- Carries a power board and a controller module in the base of a small robot, and keeps loose leads away from two swinging arms behind them.
- Datum: floor at z = 0, board's front edge at x = 0, middle at y = 0.
- Power board: 72.5 x 45, underside at z = 22.8; M3 screws at x = 21.5 and 68.5, y = ±19.2.
- Controller: 51.5 x 28.4, from x = -3, hangs from sockets under the board; its underside is at z = 10.6, with chips 3.1 deep in the middle. Plugs are pressed on from above.
- Floor: M3 screws from below at x = 15.5 and 60.5, y = 0.
- Arms: sweep everything behind x = 77.5. A lid wall, rear face at x = 72.5, closes the gap from z = 47 upward.
- One flat lead, 4 mm wide, must cross to the board at y = 19.5, z = 37.
- Room between neighbours: 46.6 wide between the servos; 45.7 at the floor, between two guide ribs 1.6 high.
- Yearly need: 300.

This piece has to hold two boards at set heights and be a fence as well. One PETG print does both, standing on its 2.4 mm floor plate.

Four posts, 6.4 mm across, carry the power board, with 2.5 mm holes for its screws. Four rests, 3.6 mm square, stand under the controller's corners, so that pressing on a plug doesn't bend the sockets. Two low bosses give the floor screws 7 mm of depth.

The fence is a 2.4 mm wall behind the board. It rises to 49 mm, so it laps the lid's wall by 2 mm, and it leaves 2.2 mm to the arms. A tall thin wall printed upright is weakest across its layers at the foot, so webs tie it to the two rear posts up to board height. One upper corner is cut down to 35.5 mm, and the flat lead is laid in there from above, with its plug on.

CAD program (build123d, mm):

```python
"""Tray. The brief's datum lies at x = -45.5, y = 0, z = 3 here."""

from build123d import *

M3_PILOT = 2.5
LEAD_IN = 0.4
WALL = 2.4
FLOOR = 3
USB_Z = 12
PIN = 2.54
MODULE_X = -48.5
MODULE_L = 51.5
MODULE_T = 1.2
MODULE_ROW = 5 * PIN
MODULE_Z = USB_Z + 1.6  # the module lies chips down, pins up
SOCKET_H = 8.5
BOARD_Z = MODULE_Z + MODULE_T + PIN + SOCKET_H
BOARD_FRONT, BOARD_REAR, BOARD_W = -45.5, 27, 45
POSTS = [(x, j * 19.2) for x in (-24, BOARD_REAR - 4) for j in (-1, 1)]  # the front pair lies well behind the base's front wall and the parts mounted in it, where a key reaches the screws
GUARD_X, GUARD_TOP, GUARD_SLOT_Y, GUARD_SLOT_Z = BOARD_REAR + 0.4, 52, 19.5, 40
TRAY_T, TRAY_SCREWS = 2.4, [(-30, 0), (15, 0)]
LOW = (Align.CENTER, Align.CENTER, Align.MIN)


def pilot_hole(d, depth=None):
    """A hole for a thread-forming screw, with its lead-in, at the current locations."""
    CounterSinkHole(d / 2, d / 2 + LEAD_IN, depth, counter_sink_angle=90)


with BuildPart() as tray:
    with BuildSketch(Plane.XY.offset(FLOOR)):
        with Locations(((BOARD_FRONT + GUARD_X) / 2, 0)):
            Rectangle(GUARD_X - BOARD_FRONT, BOARD_W)
        fillet(vertices().group_by(Axis.X)[0], 4)
    extrude(amount=TRAY_T)
    with BuildSketch(Plane.YZ.offset(GUARD_X)):  # a wall keeps the leads out of the swinging arms' way
        with Locations((0, FLOOR)):
            Rectangle(BOARD_W, GUARD_TOP - FLOOR, align=(Align.CENTER, Align.MIN))
        fillet(vertices().group_by(Axis.Y)[-1].sort_by(Axis.X)[0], 3)
        with Locations((BOARD_W / 2, GUARD_TOP)):  # the flat lead is laid into this corner
            RectangleRounded(2 * (BOARD_W / 2 - GUARD_SLOT_Y + 3), 2 * (GUARD_TOP - GUARD_SLOT_Z + 1.5), 2, mode=Mode.SUBTRACT)
    extrude(amount=WALL)
    with BuildSketch(Plane.XY.offset(FLOOR)):
        with Locations(*POSTS):
            Circle(3.2)
        with Locations(*POSTS[2:]):
            Rectangle(GUARD_X - POSTS[2][0], 4, align=(Align.MIN, Align.CENTER))  # webs brace the wall
    extrude(amount=BOARD_Z - FLOOR)
    with Locations(*[(x, y, FLOOR) for x, y in TRAY_SCREWS]):
        Cylinder(3.8, 7, align=LOW)
    with Locations(*[(x, j * (MODULE_ROW - 0.5), FLOOR) for x in (BOARD_FRONT + 2.5, MODULE_X + MODULE_L - 2) for j in (-1, 1)]):
        Box(3.6, 3.6, MODULE_Z - FLOOR, align=LOW)  # rests under the module's corners
    with Locations(*[(x, y, BOARD_Z) for x, y in POSTS]):
        pilot_hole(M3_PILOT, 8)
    with Locations(*[Location((x, y, FLOOR), (180, 0, 0)) for x, y in TRAY_SCREWS]):
        pilot_hole(M3_PILOT)

result = tray.part
```
